- Connects two neighbouring screw terminals, to set a transformer for its supply voltage. Datum: midway between the screws, on top of the terminals.
- Screws: M3.5 at x = ±7.9 mm, with 7 mm heads. The next terminals' plates begin at x = ±20.3 mm and may be at another potential; keep 3 mm away.
- An electrician moves it on site and should only have to slacken the screws. The front is open to the hand.
- Two may lie on top of each other under the same screws, which have 2.8 mm of length to give for both.
- Current: up to 0.4 A.
- Two a transformer, 40,000 a year in all.

Screws that only need slackening call for open slots. Two 4 mm slots at 15.8 mm centres run out through the rear edge, so the link is drawn off toward the hand.

It is 22.6 x 7 mm. Its ends are 9 mm from the next terminals, and 1.5 mm of metal remains in front of each slot. There the section is 1.5 x 0.76 = 1.1 mm², so 0.4 A hardly warms it; handling sets the thickness, not current. Two links of 0.76 mm take 1.5 of the 2.8 mm of screw length to spare.

Tinned brass C260 gives a clean contact on the terminals. With no bends, the shape is blanked in one stroke.

CAD program (OpenSCAD, mm):

```openscad
// Link. The slots open to the rear, so that it slips under two slackened screws.

$fn = 96;

PITCH = 15.8;
LINK_T = 0.76;
LINK_L = 22.6;
LINK_W = 7;
LINK_SLOT = 4;
LINK_R = 0.5;

module slots() {
    for (side = [-1, 1])
        translate([side * PITCH / 2, 0])
            hull()
                for (y = [0, LINK_W])
                    translate([0, y])
                        circle(d = LINK_SLOT);
}

module link() {
    linear_extrude(LINK_T)
        difference() {
            offset(r = LINK_R)
                square([LINK_L - 2 * LINK_R, LINK_W - 2 * LINK_R], center = true);
            slots();
        }
}

link();
```
